A mitre gear drives the last reducer of a robot's wrist through this shaft, at 6,000 rpm and about 0.3 N m. Distances count from the point where the two gears' axes cross. The gear's teeth mesh about 6 mm from both axes. It has a 6 mm bore, ends at 16 mm, and is held by a 2 mm cross pin at 12 mm. A 0.5 mm shim follows. Two bearings of 6 mm bore lie at 16.5 to 21.5 mm and 36 to 41 mm; only the second may be pressed on the shaft, and it must push the shaft outward. The reducer's wave generator, 8 mm bore with a 2 mm keyway, lies at 42 to 53.5 mm. The reducer's floor is at 54.6 mm. Make 1,000 a year.

With one bearing pressed and the other free, the 6 mm length needs two fits. Up to 35 mm it is 0.01 mm under size, so the second bearing passes freely and gear, shim and first bearing slide on. A 1 mm cone then leads up to a seat 0.005 mm over size. The step to 8 mm at 41 mm is the shoulder through which the bearing pushes the shaft.

The shaft runs from 6 to 54 mm and ends 0.6 mm short of the reducer's floor. At 0.3 N m the weakest section, at the pin hole, sees about 10 MPa in torsion. The teeth's 50 N, 6 mm from the hole, also bends it: 300 N mm on 9.2 mm³ is 33 MPa, which makes about 37 MPa together. Even three times that at the hole's edge, 111 MPa, is less than half of the 250 MPa or so that C45 bears in reversed bending. The key takes 75 N on 0.8 × 4 mm, or 23 MPa. Unhardened C45 is enough, as no seal runs here. It is turned between chuck and centre, then the keyway is milled and the pin hole reamed.

The part in FreeCAD (millimetres):

```python
"""Pinion shaft."""

import FreeCAD as App
import Part
from FreeCAD import Vector

PINS = {"mitre": (2, 12)}
BEARINGS = {"686": (6, 13, 5)}
KEYS = {8: (2, 6, 1.2, 1)}  # DIN 6885 A by shaft: side, length, depth in shaft and hub
PLAY = 0.02
GRIP = 0.005
SLIP = 0.01
MITRE_PIN = 12
CARTRIDGE_END = 41
GENERATOR6_KEY = 50
EDGE = 0.3


def keyway(d, z):
    """A closed keyway (shaft diameter, middle)."""
    width, length, depth, _ = KEYS[d]
    r, x = width / 2, d / 2 + 0.2
    low, high = z - (length - width) / 2, z + (length - width) / 2
    outline = Part.Wire([
        Part.Arc(Vector(x, -r, high), Vector(x, 0, high + r), Vector(x, r, high)).toShape(),
        Part.LineSegment(Vector(x, r, high), Vector(x, r, low)).toShape(),
        Part.Arc(Vector(x, r, low), Vector(x, 0, low - r), Vector(x, -r, low)).toShape(),
        Part.LineSegment(Vector(x, -r, low), Vector(x, -r, high)).toShape(),
    ])
    return Part.Face(outline).extrude(Vector(-depth - 0.2, 0, 0))


def mitre_journals(collar):
    """The gear and its bearing slide on; a short cone leads up to the seat on which the other is pressed."""
    bore, _, width = BEARINGS["686"]
    return [(bore - SLIP, 6, collar - width - 1), (bore + GRIP, collar - width, collar)]


# Steps (diameter, from, to) along z
(d1, start, slide_end), (d2, seat, collar) = mitre_journals(CARTRIDGE_END)
d3, end = 8 - PLAY, CARTRIDGE_END + 13
r1, r2, r3 = d1 / 2, d2 / 2, d3 / 2

points = [
    (0, start),
    (r1 - EDGE, start),
    (r1, start + EDGE),
    (r1, slide_end),
    (r2, seat),
    (r2, collar),
    (r3 - EDGE, collar),
    (r3, collar + EDGE),
    (r3, end - EDGE),
    (r3 - EDGE, end),
    (0, end),
    (0, start),
]
half_section = Part.Face(Part.makePolygon([Vector(r, 0, z) for r, z in points]))
shaft = half_section.revolve(Vector(0, 0, 0), Vector(0, 0, 1), 360)

# pin of the gear
pin = Part.makeCylinder(PINS["mitre"][0] / 2, 6.7, Vector(-3.5, 0, MITRE_PIN), Vector(1, 0, 0))

result = shaft.cut(keyway(8, GENERATOR6_KEY)).cut(pin)
Part.show(result)
```
